Design the bulkhead that sends a charger module's cooling air, -25 to 40 °C, mostly through the heat sink's fins and partly onto the magnetics.

Datum: the module's lower front edge, y back, z up. Inside, the case ends at y 1 and 165 and z 103. The circuit board, z 7 to 9, has a slot 14.4 x 2.4 mm along y, centred at y 54 and 1 mm upstream of the sink's end. The sink's spine fills y 123 to 131 and its fins reach 161, from z 9.5 to 95.5. Its end has M3 threads at (127, 59.5) and (127, 87.5). A 0.3 mm pad on its front stands 1.5 mm past that end, z 11.5 to 46.5.

Within 3 mm downstream, 500 V capacitors (y 41 to 107) reach z 46 and a terminal (y 4 to 26) z 31; earthed metal needs 8 mm. Magnetics centre on (76, 39) and (24, 46). 6,000 a year.

Left alone, the air would take the open space over the board and avoid the narrow fins. The guide closes that space and leaves the fins uncovered.

Live parts stand 3 mm away where earthed metal would need 8 mm, so the guide is insulating: flame-retardant polycarbonate sheet, 2 mm thick. A steel-rule die cuts it in one stroke.

It keeps 0.5 mm from the case at front, back and top. A strip above the fins keeps air from slipping over them. Beside the pad the edge steps back to y = 122.2 and returns over the spine only at z = 48.2, because the pad stands out past the sink's end.

Two windows feed the magnetics. One, 52 x 14 mm, starts at z = 48, just above the capacitors; the other, 24 x 16 mm, starts at z = 36, above the terminal.

A 12 mm tab in the board's slot holds the lower edge, and two M3 screws the rest.

The part in CadQuery (millimetres):

```python
"""Air guide. A bulkhead behind the fans. It leaves them the sinks' fins, and two windows that blow on the magnetics.
Here x is the brief's y, and y the brief's z; z = 0 lies on the sink's end, and the thickness goes toward the fans."""

import cadquery as cq

CLEAR = {3: 3.4, 4: 4.5, 5: 5.5, 6: 6.6, 8: 9}
MODULE_D = 166
MODULE_H = 104
MODULE_T = 1
POWER_BOARD_Z = 7
POWER_BOARD_T = 2
LINER_T = 0.5
DECK = POWER_BOARD_Z + POWER_BOARD_T
SINK_H = 86
SINK_SPINE = 8
FIN_ROOT = 2
FIN_PITCH = 5.5
SINK_Y = 123
PAD_T = 0.3
CLIP_Z = SINK_H - FIN_ROOT / 2 - 7.5 * FIN_PITCH
GUIDE_T = 2
GUIDE_SCREWS = [(SINK_SPINE / 2, z) for z in (50, 78)]
GUIDE_TAB = 54
GUIDE_TAB_W = 12
GUIDE_WINDOWS = [((76, 55), (52, 14)), ((26, 44), (24, 16))]  # middle and size: above the capacitors, and above the terminal


front, low, top, tab = MODULE_T + 0.5, DECK + LINER_T, MODULE_H - MODULE_T - 0.5, (GUIDE_TAB - GUIDE_TAB_W / 2, GUIDE_TAB + GUIDE_TAB_W / 2)
face, root, step = SINK_Y - PAD_T - 0.5, SINK_Y + SINK_SPINE, low + CLIP_Z - 5
outline = [(front, low), (tab[0], low), (tab[0], POWER_BOARD_Z - 1), (tab[1], POWER_BOARD_Z - 1), (tab[1], low), (face, low), (face, step), (root, step),
           (root, low + SINK_H), (MODULE_D - front, low + SINK_H), (MODULE_D - front, top), (front, top)]

guide = cq.Workplane("XY").polyline(outline).close().extrude(GUIDE_T)
guide = guide.edges("|Z").edges("<Y").fillet(1)
guide = guide.edges("|Z").edges(">Y").fillet(2)

for middle, size in GUIDE_WINDOWS:
    window = cq.Workplane("XY").center(*middle).rect(*size).extrude(GUIDE_T).edges("|Z").fillet(3)
    guide = guide.cut(window)

screws = cq.Workplane("XY", origin=(SINK_Y, low, 0)).pushPoints(GUIDE_SCREWS).circle(CLEAR[3] / 2).extrude(GUIDE_T)
guide = guide.cut(screws)

result = guide
```
